Air leaves a robot's dirty-water tank through a 44 mm hole in the 8 mm roof of a dry bay, with a vacuum motor beneath. We need the passage that takes this air from above the water and shuts if the water rises too far. Take the hole's centre on the roof's wet side as datum. The bay's front wall is 100 mm ahead, and its foot leans forward by 2°. The normal full level is 98 mm below the roof. A 56 mm float ball is to close the passage, and a push-on screen fits a 66 mm outside diameter. The motor's sponge seal grips whatever projects below the roof. Two 3.5 x 19 tapping screws come up from the bay at 52 mm ahead, 25 mm each side. Suction is 0.12 bar. The tank's ceiling is 105 mm up, and the piece has to go in through a 216 mm round mouth. Yearly: 120.

Duct, seat and float cage become one piece of sintered PA12. As separate parts they would need joints that could leak air past the float.

The duct rises from the hole, runs forward and turns down 144 mm ahead, so the cage hangs clear of the bay's wall. Its bore is 39 mm. The spigot passes the roof and projects 11 mm below for the sponge seal. A 4 mm flange with two bosses takes the screws.

The cage is 66 mm outside and 60 mm inside, which leaves the ball 2 mm all round, and six tall windows let the air in. The seat is 2 mm above the roof, 100 mm over the full level, so suction does not draw the ball shut early. Once shut, 0.12 bar on the bore holds it with 14 N. A cross hole near the bottom takes a pin that keeps the ball in. The whole is 201 mm long and passes the mouth.

The part in FreeCAD (millimetres):

```python
"""Float duct. Leads air from high in the tank to the vacuum motor.

The brief's datum lies at x -198, y 0, z 968; -x is ahead and z points up.
"""

import math
import FreeCAD as App
import Part
from FreeCAD import Vector

UP = Vector(0, 0, 1)
AHEAD = Vector(-1, 0, 0)
RIGHT = Vector(0, 1, 0)
UPPER_WALL = 8
BAY_TOP = 960
VACUUM_X = -198
DUCT_D = 44
DUCT_EAR_R = 58
CAGE_X = -342
CAGE_R = 33
SEAT_Z = 970
CAGE_LOW = 850


def sin(angle):
    return math.sin(math.radians(angle))


def cos(angle):
    return math.cos(math.radians(angle))


def belt(circles, z):
    """The outline round circles (centre, radius), given anticlockwise."""
    corners = []
    for (a, ra), (b, rb) in zip(circles, circles[1:] + circles[:1]):
        normal = math.degrees(math.atan2(b[1] - a[1], b[0] - a[0]) - math.acos((ra - rb) / math.dist(a, b)))
        corners.append((normal, b, rb,
                        Vector(a[0] + ra * cos(normal), a[1] + ra * sin(normal), z),
                        Vector(b[0] + rb * cos(normal), b[1] + rb * sin(normal), z)))
    edges = []
    for (normal, b, rb, start, end), following in zip(corners, corners[1:] + corners[:1]):
        middle = normal + ((following[0] - normal) % 360) / 2
        through = Vector(b[0] + rb * cos(middle), b[1] + rb * sin(middle), z)
        edges.append(Part.LineSegment(start, end).toShape())
        edges.append(Part.Arc(end, through, following[3]).toShape())
    return Part.Face(Part.Wire(edges))


def peg(spot, diameter, z0, z1):
    """An upright cylinder at that spot."""
    return Part.makeCylinder(diameter / 2, z1 - z0, Vector(spot[0], spot[1], z0))


def elbow(radius, start, centre, axis):
    """A quarter bend that sets off upwards from start."""
    section = Part.Face(Part.Wire(Part.makeCircle(radius, start, UP)))
    return section.revolve(centre, axis, 90)


DUCT_SCREWS = [(VACUUM_X + DUCT_EAR_R * cos(a), DUCT_EAR_R * sin(a)) for a in (154, 206)]

run_z, wall, bend = BAY_TOP + 55, 2.5, 30
foot_z = BAY_TOP - 11
bend_z = run_z - bend


def pipe(radius):
    """A solid round bar along the path of the duct."""
    rise = Part.makeCylinder(radius, bend_z - foot_z, Vector(VACUUM_X, 0, foot_z))
    run = Part.makeCylinder(radius, VACUUM_X - CAGE_X - 2 * bend, Vector(VACUUM_X - bend, 0, run_z), AHEAD)
    drop = Part.makeCylinder(radius, bend_z - SEAT_Z, Vector(CAGE_X, 0, SEAT_Z))
    aft_bend = elbow(radius, Vector(VACUUM_X, 0, bend_z), Vector(VACUUM_X - bend, 0, bend_z), -RIGHT)
    front_bend = elbow(radius, Vector(CAGE_X, 0, bend_z), Vector(CAGE_X + bend, 0, bend_z), RIGHT)
    return rise.multiFuse([aft_bend, run, front_bend, drop]).removeSplitter()


# flange
flange = belt([((VACUUM_X, 0), DUCT_D / 2 + 2), *[(spot, 7) for spot in DUCT_SCREWS]], BAY_TOP + UPPER_WALL)
flange = flange.extrude(UP * 4)
for spot in DUCT_SCREWS:
    flange = flange.fuse(peg(spot, 10, BAY_TOP + UPPER_WALL + 1, BAY_TOP + UPPER_WALL + 15))
for spot in DUCT_SCREWS:
    flange = flange.cut(peg(spot, 2.8, BAY_TOP, BAY_TOP + UPPER_WALL + 13))

# cage
cage = Part.makeCylinder(CAGE_R, SEAT_Z + 3 - CAGE_LOW, Vector(0, 0, CAGE_LOW))
cage = cage.fuse(Part.makeCone(CAGE_R, DUCT_D / 2 - 1, 5, Vector(0, 0, SEAT_Z + 3))).removeSplitter()
cage = cage.cut(Part.makeCylinder(CAGE_R - 3, SEAT_Z - CAGE_LOW, Vector(0, 0, CAGE_LOW)))
for k in range(6):
    window = Part.makeBox(16, 20, SEAT_Z - CAGE_LOW - 22, Vector(CAGE_R - 8, -10, CAGE_LOW + 14))
    cage = cage.cut(window.rotated(Vector(0, 0, 0), UP, 30 + 60 * k))
cage = cage.cut(Part.makeCylinder(4.3 / 2, 100, Vector(0, -50, CAGE_LOW + 6), RIGHT))
cage = cage.translated(Vector(CAGE_X, 0, 0))

duct = pipe(DUCT_D / 2 - 0.15).multiFuse([flange, cage]).removeSplitter()
duct = duct.cut(pipe(DUCT_D / 2 - wall)).removeSplitter()

result = duct
Part.show(result)
```
